One side wall of an oven's cabinet, 490 mm high and 603 mm deep, also carries the door's two hinges. Take heights from the top of the base that it stands on, and depths from the cabinet's front face. Each hinge has two M6 bolts 38 mm apart, 15 mm back, centred at heights of 110.5 and 417.5 mm, with tapped plates welded behind. The open door, with someone leaning on it, pulls each hinge with up to 280 N. A 1.2 mm hood laps over the top and, from a height of 105 mm up, the front, and is welded on; its rear flange hangs 20 mm down. The base has three upright 5 mm pins, 15 mm in from the side, at depths of 82, 310 and 538 mm; each has a weld collar at its foot, 6.5 mm across and 1 mm high. The rear panels need M4 threads 9 mm in from the side, at heights of 14, 255 and 273 mm. No screws may show on the wall; 400 a year.

The wall must locate on the base with no visible screw, so its lower edge turns inward by 25 mm and drops over the three pins. The holes are 7.5 mm for 5 mm pins, which leaves play when the cover is lowered, and 0.5 mm all round the pins' 6.5 mm collars once it is down.

The top and front edges turn in by 20 mm and sit one sheet thickness inside the outline, so the hood laps over them flush. The rear edge also turns in by 20 mm and has three holes for clinch nuts. It stops 0.5 mm below the hood's rear flange.

Four 7 mm holes take the hinge bolts. They lie close to the front fold, which stiffens the sheet where the door pulls on it, and the plates behind spread the load. The sheet is 1.2 mm DC01; how far it gives under a leaning load is to be tested. It is laser-cut, folded, and powder-coated after the cover is welded.

The model, in build123d:

```python
"""Hinge side."""

from math import radians, tan
from build123d import *

SHEET = 1.2
BEND = 2 * SHEET  # outside radius
GAP = 0.5  # between the edges of panels
WIDTH, DEPTH = 454, 603
HALF = WIDTH / 2
FOOT_H, BASE_H, COVER_H = 20, 126, 490
SEAM_Z = FOOT_H + BASE_H
TOP_Z = SEAM_Z + COVER_H
AXIS_Z = 410  # chamber, port, door and latch
SEAT_FLANGE = 25
BACK_FLANGE = 20
WELD_FLANGE = 20
CLINCH = 5.4
CLEAR_6 = 7
SEAT_PINS = [(x, s * (HALF - 15)) for x in (-82, -310, -538) for s in (-1, 1)]  # they line the cover up on the base
SEAT_HOLE = 7.5
BACK_EDGE = 9
UPPER_SCREWS = [(s * (HALF - BACK_EDGE), AXIS_Z + BACK_EDGE) for s in (-1, 1)] + [(y, TOP_Z - BACK_EDGE) for y in (-180, 0, 180)]
LOWER_SCREWS = [(s * (HALF - BACK_EDGE), z) for z in (AXIS_Z - BACK_EDGE, 160, 116, 52) for s in (-1, 1)]
HINGE_X = 3.5
HINGE_Z = (AXIS_Z - 153.5, AXIS_Z + 153.5)
LEAF_BOLT, LEAF_PITCH = 18.5, 38
DOWN = (Align.CENTER, Align.CENTER, Align.MAX)


def fold(t, *points):
    """Section of a sheet that lies left of the line through the points; inside radii are t."""
    line = [Vector(p) for p in points]
    ways = [(b - a).normalized() for a, b in zip(line, line[1:])]
    with BuildSketch() as section:
        with BuildLine():
            for lift in (Vector(), Vector(0, 0, t)):
                here = line[0] + lift.cross(ways[0])
                for corner, a, b in zip(line[1:], ways, ways[1:]):
                    setback = (2 * t if a.cross(b).Z > 0 else t) * tan(radians(a.get_angle(b) / 2))
                    flat = Line(here, corner - a * setback + lift.cross(a))
                    here = corner + b * setback + lift.cross(b)
                    TangentArc(flat @ 1, here, tangent=a)
                Line(here, line[-1] + lift.cross(ways[-1]))
            for i in (0, -1):
                Line(line[i], line[i] + lift.cross(ways[i]))
        make_face()
    return section.sketch


def band(plane, section, start, end):
    """The section, drawn out along the plane's normal."""
    return extrude(plane.offset(start) * section, end - start, plane.z_dir, mode=Mode.PRIVATE)


def pierce(plane, points, d, depth=SHEET, align=DOWN):
    """Round holes that go in from the plane."""
    with Locations(*[plane * Pos(p) for p in points]):
        Cylinder(d / 2, depth, align=align, mode=Mode.SUBTRACT)


def hinge_bolts(side):
    """x and z of the bolts in the cabinet's leaves (-1) or the door's (1)."""
    return [(HINGE_X + side * LEAF_BOLT, z + s * LEAF_PITCH / 2) for z in HINGE_Z for s in (-1, 1)]


def lowered(points, by):
    return [(u, z - by) for u, z in points]


s = -1
bolts = hinge_bolts(-1)

top, lap = COVER_H - SHEET, HALF - WELD_FLANGE
with BuildPart() as side:
    add(band(Plane.YZ, fold(SHEET, (HALF - SEAT_FLANGE, 0), (HALF, 0), (HALF, top), (lap, top)), BEND - DEPTH, -SHEET - BEND))
    add(band(Plane.XY, fold(SHEET, (-SHEET, lap), (-SHEET, HALF), (-DEPTH / 2, HALF)), BEND, top - BEND))
    add(band(Plane.XY, fold(SHEET, (-DEPTH / 2, HALF), (-DEPTH, HALF), (-DEPTH, HALF - BACK_FLANGE)), BEND, COVER_H - BACK_FLANGE - GAP))
    pierce(Plane.XZ.offset(SHEET - HALF), lowered(bolts, SEAM_Z), CLEAR_6)
    pierce(Plane.XY.offset(SHEET), SEAT_PINS, SEAT_HOLE)
    pierce(Plane.YZ.offset(SHEET - DEPTH), lowered(UPPER_SCREWS + LOWER_SCREWS, SEAM_Z), CLINCH)

result = side.part if s > 0 else side.part.mirror(Plane.XZ)
```
